Lower plate of a spraying quadcopter's box frame; a second plate lies 100 mm above. Sizes in mm from the aircraft's centre, X forward.

- Four arm sockets stand on it along the 45° diagonals: M6 threads at radius 200 and 236, 6 mm dowels at 218, all 33 to each side. At full thrust each socket pulls outward with 3.5 kN.
- M4 threads above it: x 0, ±75 at y ±181; y 0, ±75 at x ±181 and ±402; x ±215, ±290, ±365 at y ±116; (0, ±102). M6: (±45, ±86).
- M4 studs come from below at (±40, ±196); no spanner reaches above.
- Battery wells, 116 × 196, pass at x ±319; leads at x ±225, within y ±53; hoses at x −128, within y ±41.
- Covers leave half-widths of 130 at the ends and 213 amidships, half-length 420, and 249 to the diagonals.
- Light; 1,200 a year; no laminating.

The plate works in tension between the sockets, so flat sheet is enough: 2 mm 6061-T6, laser-cut and anodised. Two dowels share each socket's 3.5 kN. Each bears on the plate with 1,750 / (6 × 2) = 146 MPa, well under the yield of about 275.

The screws get clearance holes, 4.5 and 6.6 mm, straight from the laser. The dowel holes, 6.1 mm, place the arms, so they are drilled in a jig. So are the four 5.4 mm holes for self-clinching nuts, which take the studs that no spanner can reach.

Openings of 121 by 201 mm leave about 2.5 mm round the battery wells. Slots of 34 by 130 and 24 by 90 mm pass the leads and hoses. Four more windows, in the middle, ahead of it and to both sides, take out about 140 g. All corners are rounded, 10 mm or more.

The model, in CadQuery:

```python
"""Lower deck."""

import math
import cadquery as cq

AZIMUTHS = (-45, 45, 135, 225)
CLEAR = {3: 3.4, 4: 4.5, 5: 5.5, 6: 6.6, 8: 9}  # clearance holes
CLINCH_HOLE = {3: 4.2, 4: 5.4, 6: 8.7}  # for self-clinching nuts
SOCKET_START = 186
PAD_SCREW_Y = 33
DECK_SCREW_X = (14, 50)
LOCATOR_X = 32
DOWEL_D = 6
DOWELS = [(LOCATOR_X, y) for y in (-PAD_SCREW_Y, PAD_SCREW_Y)]
DECK_T, DECK_X, DECK_SIDE, DECK_END_Y, DECK_DIAGONAL = 2, 413, 205, 126, 247
RAIL_SCREW_X = (-75, 0, 75)
RAIL_SCREW_Y = 9
RING_Y, BAY_RAIL_X, BAY_RAIL_Y, END_RAIL_X = 190, 290, 125, 411
DECK_POSTS = [(0, -102), (0, 102)]  # they keep the upper deck from buckling under full thrust
FEED_PORT = (222, 0, 34, 130)  # slot for the leads from the bows: x, y, length, width
HOSE_PORT = (-128, 0, 24, 90)
FEED_PORTS = [FEED_PORT, (-FEED_PORT[0], *FEED_PORT[1:])]
LOWER_WINDOWS = FEED_PORTS + [HOSE_PORT, (0, 0, 60, 130), (122, 0, 80, 100)] + [(0, y, 110, 50) for y in (-136, 136)]
BATTERY_X = 319
BATTERY_L = 110
BATTERY_W = 190
BELLY_POSTS = [(x, y) for x in (-40, 40) for y in (-196, 196)]
BUS_X = 45
BUS_POST_Y = 86


def around(points, angles):
    """The points, turned about the centre of the deck by each of the angles."""
    turns = [(math.cos(math.radians(a)), math.sin(math.radians(a))) for a in angles]
    return [(x * c - y * s, x * s + y * c) for c, s in turns for x, y in points]


def window(x, y, length, width, radius):
    """A cutter for a rounded opening through the deck."""
    return (
        cq.Workplane("XY")
        .box(length, width, DECK_T, centered=(True, True, False))
        .edges("|Z")
        .fillet(radius)
        .translate((x, y, 0))
    )


SOCKET_DECK_SCREWS = [(x, y) for x in DECK_SCREW_X for y in (-PAD_SCREW_Y, PAD_SCREW_Y)]
RAIL_SCREWS = (
    around([(x, RAIL_SCREW_Y - RING_Y) for x in RAIL_SCREW_X], (0, 90, 180, 270))
    + [(bay + x, y) for bay in (-BAY_RAIL_X, BAY_RAIL_X) for x in RAIL_SCREW_X
       for y in (RAIL_SCREW_Y - BAY_RAIL_Y, BAY_RAIL_Y - RAIL_SCREW_Y)]
    + around([(END_RAIL_X - RAIL_SCREW_Y, y) for y in RAIL_SCREW_X], (0, 180))
)
CORNER_SCREWS = around([(SOCKET_START + x, y) for x, y in SOCKET_DECK_SCREWS], AZIMUTHS)
BUS_POSTS = [(x, y) for x in (BUS_X, -BUS_X) for y in (-BUS_POST_Y, BUS_POST_Y)]
DOWEL_BORES = around([(SOCKET_START + x, y) for x, y in DOWELS], AZIMUTHS)

reach = DECK_DIAGONAL * math.sqrt(2)
quarter = [(DECK_X, DECK_END_Y), (DECK_SIDE, DECK_END_Y), (DECK_SIDE, reach - DECK_SIDE), (reach - DECK_SIDE, DECK_SIDE)]
half = quarter + [(-x, y) for x, y in quarter[::-1]]

deck = (
    cq.Workplane("XY")
    .polyline(half + [(-x, -y) for x, y in half])
    .close()
    .extrude(DECK_T)
    .edges("|Z")
    .fillet(10)
)

for x in (BATTERY_X, -BATTERY_X):
    deck = deck.cut(window(x, 0, BATTERY_L + 11, BATTERY_W + 11, 14))
for x, y, length, width in LOWER_WINDOWS:
    deck = deck.cut(window(x, y, length, width, 10))

result = (
    deck.faces(">Z")
    .workplane(origin=(0, 0, DECK_T))
    .pushPoints(RAIL_SCREWS + DECK_POSTS)
    .hole(CLEAR[4])
    .pushPoints(CORNER_SCREWS + BUS_POSTS)
    .hole(CLEAR[6])
    .pushPoints(DOWEL_BORES)
    .hole(DOWEL_D + 0.1)
    .pushPoints(BELLY_POSTS)
    .hole(CLINCH_HOLE[4])
)
```
